We need the part that holds a 0.75 kg touch screen to the steel frame of a medical cabinet, 120 a year. The datum is the middle of the screen's four M4 threads, a 75 mm square, taken on the back of the 3 mm plastic skin. That skin is clamped between the screen and your part. The screen leans back 5° at its top. Its cable, 6 mm thick, comes through a 16 mm hole in the skin at the datum.

The frame offers two upright steel tubes, 20 mm square. Their outer faces are 290 mm apart, centred on the datum, and their front faces lie 33 mm behind it. Fingers press anywhere on the glass, so the screen mustn't rock. The joint to the frame is never undone.

The screen has to stand 33 mm ahead of two tubes that are 290 mm apart. One bent sheet does that: a web behind the skin, with a leg folded back along the outside of each tube. I use S235 steel, 2 mm thick, laser-cut and bent, because it can be welded straight to the steel tubes.

The legs' inner faces are 290 mm apart. They reach 46 mm back from the web's front face, so they overlap the tubes by about 13 mm at mid-height. The 5° lean makes that less at the bottom and more at the top, and the weld absorbs the difference.

The web is 110 mm high, which leaves 17.5 mm above and below the 75 mm screw pattern and gives long welds against rocking. The four screw holes are 4.5 mm. The cable hole is 20 mm, wider than the skin's 16 mm, so the steel edge stays away from the cable.

CAD program (CadQuery, mm):

```python
"""Screen bracket. The origin lies on the web's back face, 2 mm behind the datum; z points to the screen, and y up along its lean."""

import cadquery as cq

CLEAR = {2: 2.2, 2.5: 2.9, 3: 3.4, 4: 4.5, 5: 5.5, 6: 6.6, 8: 8.4, 12: 12.5}
VESA, SCREEN_CABLE = 75, 16                         # VESA 75 pattern of the screen and its cable hole
UPRIGHT = 20
UPRIGHT_X = 135
FRAME_W = 2 * UPRIGHT_X + UPRIGHT
THIN_T = 2
BRACKET_H = 110

web = FRAME_W - 2 * THIN_T
outer = web / 2 + 2 * THIN_T                        # outer face of the flanges
inner = outer - THIN_T
end = -THIN_T - (2 * UPRIGHT + 2)                   # free end of the flanges

# the space between the flanges, with the inside of the bends
inside = (
    cq.Workplane("XY", origin=(0, 0, end))
    .box(2 * inner, BRACKET_H, -end, centered=(True, True, False))
    .edges("|Y and >Z").fillet(THIN_T)
)

bracket = (
    cq.Workplane("XY", origin=(0, 0, end))
    .box(2 * outer, BRACKET_H, THIN_T - end, centered=(True, True, False))
    .edges("|Y and >Z").fillet(2 * THIN_T)
    .cut(inside)
)

# corners of the flanges
bracket = bracket.edges("|X and <Z").fillet(2)

# cable hole and screen screws
bracket = (
    bracket.faces(">Z").workplane(origin=(0, 0, 0))
    .hole(SCREEN_CABLE + 4)
    .rarray(VESA, VESA, 2, 2)
    .hole(CLEAR[4])
)

result = bracket
```
